We need 600 a year of the link that swings a child's thigh orthosis from the hip, 11° back to 22° forward. With x forward and z up from the hip axis, it sits on a 17 mm shaft keyed by a 4 mm pin at x 12.5, and takes a gear with M6 threads at 67, 127, 247 and 307° and 8 mm dowels at 7 and 187°, all on a 48 circle. Below, it clamps a 40 mm wide thigh bar whose M8 threads lie every 15 mm from 55 to 190 above the knee, for thighs of 280 to 355; midway down that joint sits an M4 cable clip. It carries 185 N m at the hip, fading to nothing 695 below, and 52 N m sideways; it must cover the width of a guard's 68 mm notch round the axis, and stay 25 mm from walls at x −74 and 114 that end at z −138.

The thigh bar's row sets the screw places. For a thigh of 280 the lower screw uses the lowest thread, so it lies 280 − 55 = 225 below the hip. For 355 the upper one uses the highest, at 355 − 190 = 165. Two screws 60 apart then serve every length.

Sideways bending sets the thickness: 12 mm S355 plate, laser cut. At the upper screw hole the link is 41 wide. Sideways bending gives 52 N m / 782 mm³ = 66 MPa and the swing 141 N m / 3,330 mm³ = 42 MPa, about 110 MPa together.

The hub is a 70 mm disc, which holds the gear's pattern and covers the notch. From there the link tapers from 44 to 40 wide, with 30 mm fillets at the hub. At full back swing it keeps just over 25 mm from the rear wall.

Shaft bore, pin and dowel holes are reamed in the same jig that drills the rest, so the gear runs true to the shaft.

The model, in OpenSCAD:

```openscad
// Hip crank, built lying flat about the hip axis: x is forward, y is up (the brief's z), and the plate's thickness runs along z.

$fn = 96;

CLEAR_M6 = 6.6;

HIP_RANGE = [-11, 22];
PINION_ANGLE = -77.5;
SECTOR_ANGLE = PINION_ANGLE - (HIP_RANGE[0] + HIP_RANGE[1]) / 2;  // in the middle of the hip's range, the sector faces the pinion
HIP_BEARING = [17, 40, 12];
HUB_CIRCLE = 48;
HUB_SCREWS = [30, 150, 210, 330];
HUB_DOWELS = [90, 270];
GEAR_DOWEL = [8, 30];
SHAFT_PIN = [4, 12];
SHAFT_PIN_X = 12.5;
BAR_T = 12;
CRANK_W = 44;
CRANK_HUB = 70;
THIGH_W = 40;
CRANK_SCREWS = [165, 225];
CRANK_CLIP = [-4, -(CRANK_SCREWS[0] + CRANK_SCREWS[1]) / 2];

function polar(r, angle) = [r * cos(angle), r * sin(angle)];
function on_hub(angles, sector = 0) = [for (angle = angles) polar(HUB_CIRCLE / 2, sector + angle)];

// The outline drawn tight round circles [x, y, radius].
module lobes(circles) {
    hull()
        for (c = circles)
            translate([c[0], c[1]]) circle(c[2]);
}

// Joins outlines, and rounds the inside corners where they meet.
module link(radius = 8) {
    offset(r = -radius) offset(delta = radius) children();
}

// Holes through a flat piece, drawn in its outline.
module through(points, d) {
    for (p = points)
        translate(p) circle(d = d);
}

module shaft_seat(bearing) {
    through([[0, 0]], bearing[0]);
    through([[SHAFT_PIN_X, 0]], SHAFT_PIN[0]);
}

module crank_holes() {
    shaft_seat(HIP_BEARING);
    through(on_hub(HUB_SCREWS, SECTOR_ANGLE), CLEAR_M6);
    through(on_hub(HUB_DOWELS, SECTOR_ANGLE), GEAR_DOWEL[0]);
    through([for (v = CRANK_SCREWS) [0, -v]], 8.4);
    through([CRANK_CLIP], 4);  // thread, drawn at its major diameter
}

linear_extrude(BAR_T)
    difference() {
        link(radius = 30) {
            circle(d = CRANK_HUB);
            lobes([[0, 0, CRANK_W / 2], [0, -CRANK_SCREWS[1], THIGH_W / 2]]);
        }
        crank_holes();
    }
```
